- The job: hold the outer ends of four suspension pins at one end of a robot vehicle, and carry the ends of its two payload rails.
- Datum: middle plane, floor, and the face toward the wishbones (y = 0, outward positive).
- Pins of 8 mm pass at ±36 mm, heights 240 and 320. A 3 g bump puts about 1.3 kN on each lower pin here and half of that on each upper one; kerb strikes add sideways load.
- Two 4 mm lengthwise plates cross at ±22 mm, slotted from their tops down to height 280.
- Rail ends: M5 at ±117, y = 23, under a deck at height 346. Up to 245 N each at rest, three times that over a bump.
- Other pins, with 13 mm heads, move up and down beside it. Their heads reach in to ±118 and out to y = 4.5, and must be drawn outward.
- A 25 mm cable passage at 0, height 310.
- It stands in a wet wheel well. 240 a year.

One sheet does both jobs: an upright web for the pins and a flange bent outward at the top for the rails. It is laser-cut S235, 4 mm thick, because it is welded to the lengthwise plates. In the bump a lower pin bears 1,300 / (8 × 3.5), about 46 MPa; the kerb strike is to be tested.

The neighbouring pins' heads set the outline. The web is 110 mm wide at its foot and widens to 228 mm at the top, which leaves 4 mm to the heads, and the pins still come out. The rail screws lie beyond that width. So the flange carries ears out to ±130 that begin only at y = 12, in front of the heads, and give each screw 13 mm to the end.

The pivot holes are reamed after welding, in line with the opposite wall, and have a 0.5 mm lead-in on the side where the pins enter. Slots from below up to 280 lock the sheet onto the plates.

CAD program (build123d, mm):

```python
"""Cross member. The outer pivot plate, with wings that carry the ends of the rails; their webs end short of the outer pins' heads. Its inner face lies on y = 0."""

import math
from build123d import *

DECK_Z = 346
RAIL_X = 117
RAIL_L = 594
CAP_SCREW = 7
PLATE_T = 4
SLOT_PLAY = 0.2
SPINE_X = 22
PLATE_X, PLATE_FOOT, PLATE_LAP_Z, WING_X, WING_EAR, WING_Y = 55, 228, 280, 114, 130, 314
DUCT_Z = 310
DUCT_D = 25
KING_Y = 240
PIVOT_X = 36
LOWER_Z = 240
UPPER_Z = 320
PIN_D = 8
FORK_Y = 41
CLINCH_HOLE = {4: 5.4, 5: 6.4}
LEAD = 0.5  # lead-in chamfer
DOWN = (Align.CENTER, Align.CENTER, Align.MAX)


def beside(path, gap):
    """The polyline that runs gap to the left of path."""
    normals = [Vector(a[1] - b[1], b[0] - a[0]).normalized() for a, b in zip(path, path[1:])]
    mitres = [(m + n) / (1 + m.dot(n)) for m, n in zip(normals[:1] + normals, normals + normals[-1:])]
    return [(p[0] + gap * m.X, p[1] + gap * m.Y) for p, m in zip(path, mitres)]


def near(vertices, *points):
    return [v for v in vertices if any(math.dist((v.X, v.Y), p) < 0.01 for p in points)]


def bent(plane, path, thick, radii=None):
    """The section of a bent sheet: one face along path, the metal to its left, an inside radius at each corner."""
    other = beside(path, thick)
    with BuildSketch(plane) as sketch:
        Polygon(*path, *other[::-1], align=None)
        for k, radius in enumerate(radii or [thick] * (len(path) - 2), 1):
            a, b, c = (Vector(p) for p in path[k - 1:k + 2])
            inside, outside = (other[k], path[k]) if (b - a).cross(c - b).Z > 0 else (path[k], other[k])
            fillet(near(sketch.vertices(), outside), radius + thick)
            fillet(near(sketch.vertices(), inside), radius)
    return sketch.sketch


def mirrored(half):
    """A polyline on the right of the middle, continued by its mirror image."""
    return half + [(-x, y) for x, y in half[::-1]]


CAP_SCREW_Y = RAIL_L / 2 + CAP_SCREW
PIVOTS = [(x, z) for x in (-PIVOT_X, PIVOT_X) for z in (LOWER_Z, UPPER_Z)]


def spine_slots(up_to):
    with BuildSketch(Plane.XZ) as sketch:
        with Locations((-SPINE_X, up_to), (SPINE_X, up_to)):
            Rectangle(PLATE_T + SLOT_PLAY, up_to - PLATE_FOOT + 1, align=(Align.CENTER, Align.MAX))
    return sketch.sketch


def pivot_holes(y):
    """Places on the face that the pins enter."""
    return [Location((x, y, z), (-90, 0, 0)) for x, z in PIVOTS]


def duct_hole():
    with BuildSketch(Plane.XZ) as sketch:
        with Locations((0, DUCT_Z)):
            Circle(DUCT_D / 2)
    return sketch.sketch


face = KING_Y + FORK_Y
with BuildPart() as plate:
    extrude(bent(Plane.YZ, [(WING_Y - face, DECK_Z), (0, DECK_Z), (0, PLATE_FOOT)], PLATE_T), WING_X, both=True)
    with BuildSketch(Plane.XZ) as outline:
        Polygon(*mirrored([(PLATE_X, PLATE_FOOT), (PLATE_X, PLATE_LAP_Z), (WING_X, UPPER_Z), (WING_X, DECK_Z)]), align=None)
        fillet(outline.vertices().group_by(Axis.Y)[0] + outline.vertices().group_by(Axis.Y)[1], 10)
    extrude(amount=face - WING_Y, mode=Mode.INTERSECT)
    with Locations((0, WING_Y - face, DECK_Z)):
        Box(2 * WING_EAR, WING_Y - face - 3 * PLATE_T, PLATE_T, align=(Align.CENTER, Align.MAX, Align.MAX))
    extrude(spine_slots(PLATE_LAP_Z), -PLATE_T, mode=Mode.SUBTRACT)
    extrude(duct_hole(), -PLATE_T, mode=Mode.SUBTRACT)
    with Locations(*pivot_holes(PLATE_T)):
        CounterSinkHole(PIN_D / 2, PIN_D / 2 + LEAD, PLATE_T, 90)
    with Locations(*[(x, CAP_SCREW_Y - face, DECK_Z) for x in (-RAIL_X, RAIL_X)]):
        Cylinder(CLINCH_HOLE[5] / 2, PLATE_T, align=DOWN, mode=Mode.SUBTRACT)

result = plate.part
```
